This part closes the top of a wall-mounted battery cabinet that stands outdoors in the shade and must resist water jets (IP66). Depths run back from the door's face, heights down from the cabinet's top.

- It fits between side walls of 1.52 mm steel, 597 mm apart inside, and reaches the back sheet at 298.5 mm. The rear corners have inside radii of 1.5 mm.
- Each side wall's front edge folds inward at a depth of 28, forward at 22.2 from the cabinet's outside, and outward at a depth of 6.5 as an 8 mm lip. The face that runs forward ends 20.7 mm down, so that water can run over its end. The roof continues this rain channel across the top, with tight corners.
- The door's seal lands 18 mm down on a flat face at a depth of 6.5 mm. It pushes with 0.1 N/mm, or 56 N over 564 mm.
- Rain must run off into the side channels, outside the seal.
- Mass: at most 2.5 kg.
- 1,000 a year.

The roof has to close the top and carry the side walls' rain channel across it. I make it from one DC01 sheet, laser cut and folded, welded to the walls and then powder coated.

Three folds at the front form the channel: down, forward and up. The lip stands 6.5 mm above the channel's floor, so water stays outside the seal. That floor stops 22.2 mm short of each outer side, where the side channels take the water over.

The upright folded faces are cut at 45° at both ends and meet those of the walls along a seam that can be welded. The rear corners are rounded to 1.5 mm to sit in the bends of the body.

Mass settles the gauge. The blank has about 0.187 m², so 1.52 mm gives 0.187 × 1.52 × 7.85 = 2.2 kg, while 2 mm would give 2.9 kg and miss the limit.

CAD program (FreeCAD, mm):

```python
"""Roof."""

from math import cos, tan
import FreeCAD as App
import Part
from FreeCAD import Vector

T, R = 1.52, 1.5
FOLD = T + R
WIDTH = 600
DEPTH = 300
FACE_Y = 28
GASKET_GAP = 5
TUBE_W = 22.225
RIM, LIP, LIP_Y = TUBE_W, 8, T + GASKET_GAP  # rain channel round the opening
WALL_X, BACK_Y = WIDTH / 2 - T, DEPTH - T


def folded(path, t, r):
    """The section of a sheet t thick, bent at the corners of its middle line with the inner radius r."""
    ways = [(b - a).normalize() for a, b in zip(path, path[1:])]
    half = [Vector(1, 0, 0).cross(w) * (t / 2) for w in ways]
    edges = []
    for side in (1, -1):
        last = path[0] + half[0] * side
        for k, corner in enumerate(path[1:-1]):
            angle = ways[k].getAngle(ways[k + 1])
            setback = (r + t / 2) * tan(angle / 2)
            inward = (ways[k + 1] - ways[k]).normalize()
            centre = corner + inward * ((r + t / 2) / cos(angle / 2))
            start = corner - ways[k] * setback + half[k] * side
            edges.append(Part.LineSegment(last, start).toShape())
            last = corner + ways[k + 1] * setback + half[k + 1] * side
            middle = centre - inward * (start - centre).Length
            edges.append(Part.Arc(start, middle, last).toShape())
        edges.append(Part.LineSegment(last, path[-1] + half[-1] * side).toShape())
    for k in (0, -1):
        edges.append(Part.LineSegment(path[k] + half[k], path[k] - half[k]).toShape())
    return Part.Face(Part.Wire(Part.sortEdges(edges)[0]))


def channel(half, side):
    """The middle line of the rain channel, from its lip to the sheet whose outer face lies at half; for the roof that is 0, the cabinet's top."""
    corners = [(RIM - LIP, LIP_Y), (RIM - T / 2, LIP_Y), (RIM - T / 2, FACE_Y), (T / 2, FACE_Y)]
    return [(side * (half - inset), y + T / 2) for inset, y in corners]


def corner_seam():
    """The weld between a side's channel and the roof's or floor's, as distances from that side and from the roof."""
    return [(FOLD, 0), (FOLD, FOLD), (RIM - FOLD, RIM - FOLD), (RIM, RIM - FOLD)]  # drawn without the bead that fills the reliefs at the bends


up = 1

line = [(y, z) for z, y in channel(0, up)] + [(BACK_Y, -up * T / 2)]
section = folded([Vector(-WALL_X, y, z) for y, z in line], T, R)
wall = section.extrude(Vector(2 * WALL_X, 0, 0))
back_corners = [e for e in wall.Edges if e.CenterOfMass.y > BACK_Y - 0.01 and abs(e.Length - T) < 0.01]
wall = wall.makeFillet(R, back_corners)
for sx in (1, -1):
    outline = [(0, 0), *corner_seam(), (RIM, RIM), (0, RIM)]
    points = [Vector(sx * (WIDTH / 2 - u), FACE_Y + FOLD, -up * v) for u, v in outline]
    notch = Part.Face(Part.makePolygon(points + points[:1]))
    wall = wall.cut(notch.extrude(Vector(0, -FACE_Y, 0)))

result = wall.removeSplitter()
Part.show(result)
```
